The owner of a computer presses this key to reach the disc drive's own button, which is hidden behind the case's plastic front. With x from mid-width, y from the steel front wall (negative forward) and z from the table, the key shows in a 15.7 x 6.2 mm opening at x 50, z 326, where the front's surface is at y -34; two 2 mm pins at x 15 and -10, z 326 stand on seats at y -30.6, with a retaining rib at y -29 between them, from x -8 to 13. The drive's face is at y -14 and its button lies at x 50, z 332 to 337; between them a plate at y -23 to -21 has a notch 6 mm wide, open at the top, from z 321.3 up, a flap occupies the space above z 332 ahead of that plate, and stops end the travel at 2 mm. The key must return by itself; 60,000 a year.

Key, return spring and pusher can be one ABS moulding, because the travel is only 2 mm. The key sits at the end of a flat arm, 1.6 mm thick and 6.5 wide, which fits over the two pins and is held by the rib. Pressed, it bears on the rib's end at x 13 and on the far seat, 23 mm further on, with the key 37 mm out. It needs 3·E·I·d / (37² × (37 + 23)) = 3 × 2200 × 2.2 × 2 / 82,140 = 0.35 N, and strains about 0.2%. That is light, but some thirty times the part's own weight, so the key returns.

The key is 15 x 5.5 mm, stands 0.6 mm proud and is cored out from behind. Its stem passes through the notch below the flap, and a horn behind the plate rises to the drive's button. Only a nose of 1.2 x 3 mm, at z 334, meets the drive. It stands 2.5 mm beyond the horn, more than the travel, so the horn never touches the drive's face. It rests 0.3 mm clear, which leaves 1.7 mm to press the button.

The part in CadQuery (millimetres):

```python
"""Eject button. The key, its arm and its stem, whose horn reaches up to the drive's own button. Only the horn's nose meets the drive."""

from math import sqrt
import cadquery as cq

TOP_Z = 418
BAY_Z = 344
BAY_H = 42
DRIVE_Y = -14
DRIVE_Z = BAY_Z - BAY_H / 2  # the drive's underside; its tray runs 16 to 37 above this, its button lies 9 to 14 above
FACE_X = 71
FACE_Y = -32
CROWN = 4
CROWN_R = (FACE_X**2 + CROWN**2) / (2 * CROWN)
EJECT, EJECT_SIZE = (50, 326), (15, 5.5)
ARM_Y = -30.6
ARM_T = 1.6
ARM_PINS = (-35, -60)
PIN_D = 2
EJECT_TRAVEL = 2
NOSE_L, NOSE_Z, NOSE_GAP = EJECT_TRAVEL + 0.5, DRIVE_Z + 11, 0.3  # the drive is shifted in its mounting slots to set the gap
STEM_TIP = DRIVE_Y - NOSE_GAP - NOSE_L
STEM_TOP = [(ARM_Y + ARM_T, EJECT[1] + (EJECT_SIZE[1] + 1) / 2), (STEM_TIP, EJECT[1] + 4.5)]


def face_y(x):
    return FACE_Y - CROWN + CROWN_R - sqrt(CROWN_R**2 - x**2)


def oblong(w, h, r):
    return cq.Sketch().rect(w, h).vertices().fillet(r)


def crowned(inset):
    """All that lies behind the bezel's crowned face, moved in by inset."""
    return (
        cq.Workplane("XY")
        .moveTo(-FACE_X, face_y(-FACE_X) + inset)
        .threePointArc((0, face_y(0) + inset), (FACE_X, face_y(FACE_X) + inset))
        .lineTo(FACE_X, 0)
        .lineTo(-FACE_X, 0)
        .close()
        .extrude(TOP_Z)
    )


(x, z), (w, h), back = EJECT, EJECT_SIZE, ARM_Y + ARM_T

button = cq.Workplane("XZ", origin=(x, ARM_Y, z)).slot2D(w, h).extrude(6, taper=1)
button = button.intersect(crowned(-0.6))

length = w / 2 + 1 - ARM_PINS[1] + 4
arm = cq.Workplane("XZ", origin=(x + w / 2 + 1 - length / 2, back, z)).slot2D(length, h + 1).extrude(ARM_T)
pocket = (
    cq.Workplane("XZ", origin=(x, back, z))
    .slot2D(w - 3, h - 2.6)
    .extrude(back - face_y(x + w / 2) - 0.9, taper=1)
)
button = button.union(arm).cut(pocket)

# Stem, horn and nose
side = [(-34, z - 1.8), (-34, z + 1.8), (back, z + 1.8), *STEM_TOP, (STEM_TIP, z - 1.5)]
stem = (
    cq.Workplane("ZX", origin=(x, -34, z))
    .rect(12, 1.6)
    .extrude(STEM_TIP + 34, taper=0.5)
    .intersect(cq.Workplane("YZ", origin=(x - 1, 0, 0)).polyline(side).close().extrude(2))
)
horn = (
    cq.Workplane("XZ", origin=(x, STEM_TIP, NOSE_Z - 1.5))
    .placeSketch(oblong(1.3, 7, 0.3))
    .extrude(4, taper=1)
)
nose = (
    cq.Workplane("ZX", origin=(x, STEM_TIP, NOSE_Z))
    .placeSketch(oblong(3, 1.2, 0.3))
    .extrude(NOSE_L, taper=1)
)
button = button.union(stem).union(horn).union(nose)

pins = (
    cq.Workplane("XZ", origin=(x, back, z))
    .pushPoints([(u, 0) for u in ARM_PINS])
    .circle((PIN_D + 0.2) / 2)
    .extrude(2, both=True)
)
result = button.cut(pins)
```
